A fitter at arm's length must be able to open and shut a gas stick's manual valve with two fingers, and anyone must see at a glance which it is: along the stick for open, across it for shut. The part sits on the valve's stem, which ends in a plain round tang 5.06 mm across and 12 long above a shoulder; a fixed collar 26.5 across lies 0.8 below that shoulder, and the stem sinks by 0.44 over the quarter turn. Turning takes an estimated 0.5 N m. Neighbouring parts leave a circle of 31 round the stem's axis, the air is dry and clean, and 1,000 are needed a year.

The position has to be read from the shape, so the handle is an upright blade, 24.5 long and 8 thick. Turned through 90 degrees, it shows its narrow end where its long side was. Dark grey paint sets it off from the bright metal round it.

Fingers at the two ends of the blade need 0.5 / 0.0245 = about 20 N each, which is easy at arm's length. The total height of 19.5 gives them something to hold. Left as milled, the edges they push against would be sharp, so all outer edges of blade and foot are rounded to 0.5.

The ends are rounded about the stem's axis, so the blade sweeps the same circle at every angle. Its foot is the widest part, at 26.5 across, 12 wide and 2.2 high, and stays well inside the 31 circle. The flat underside keeps 0.36 from the collar when the stem is down.

The hole is pressed onto the 5.06 tang, which needs no screw. It is 13 deep for a 12 long tang, so the handle seats on the shoulder. A 5 mm hole would be too tight: the tang would stretch it by 0.06 / 5 = 1.2%, and 6061-T6 yields at about 0.4%, so the 1.5 walls beside the hole would yield as the handle goes on. The hole is therefore reamed to 5.045, within 0.005 either way. The 0.015 that is left stretches it by 0.3%, or 0.4% at the tightest; at the loosest, 0.01 still grips with about 3 N m, against the 0.5 needed. Aluminium 6061 is light and mills quickly from bar.

The part in FreeCAD (millimetres):

```python
"""Handle."""

from math import sqrt

import FreeCAD as App
import Part
from FreeCAD import Vector

COLLAR_D = 26.5
FOOT_W = 12
FOOT_H = 2.2
BLADE_D = 24.5
BLADE_T = 8
HANDLE_H = 19.5
EDGE_R = 0.5  # on all outer edges, for the fingers
HOLE_D = 5.045  # reamed within 0.005 either way, to press onto the 5.06 tang
TANG_L = 12


def flatted(d, width, low, high):
    """A round bar with two flats, width apart across y, from low to high."""
    r, y = d / 2, width / 2
    x = sqrt(r**2 - y**2)
    section = Part.Wire([
        Part.Arc(Vector(x, -y, low), Vector(r, 0, low), Vector(x, y, low)).toShape(),
        Part.LineSegment(Vector(x, y, low), Vector(-x, y, low)).toShape(),
        Part.Arc(Vector(-x, y, low), Vector(-r, 0, low), Vector(-x, -y, low)).toShape(),
        Part.LineSegment(Vector(-x, -y, low), Vector(x, -y, low)).toShape(),
    ])
    return Part.Face(section).extrude(Vector(0, 0, high - low))


foot = flatted(COLLAR_D, FOOT_W, 0, FOOT_H)
foot = foot.makeFillet(EDGE_R, foot.Edges)
blade = flatted(BLADE_D, BLADE_T, FOOT_H, HANDLE_H)
# The blade's lower edges stay sharp, where it stands on the foot
blade = blade.makeFillet(EDGE_R, [e for e in blade.Edges if e.CenterOfMass.z > FOOT_H + EDGE_R])
tang_hole = Part.makeCylinder(HOLE_D / 2, TANG_L + 1)

result = foot.fuse(blade).removeSplitter().cut(tang_hole)
Part.show(result)
```
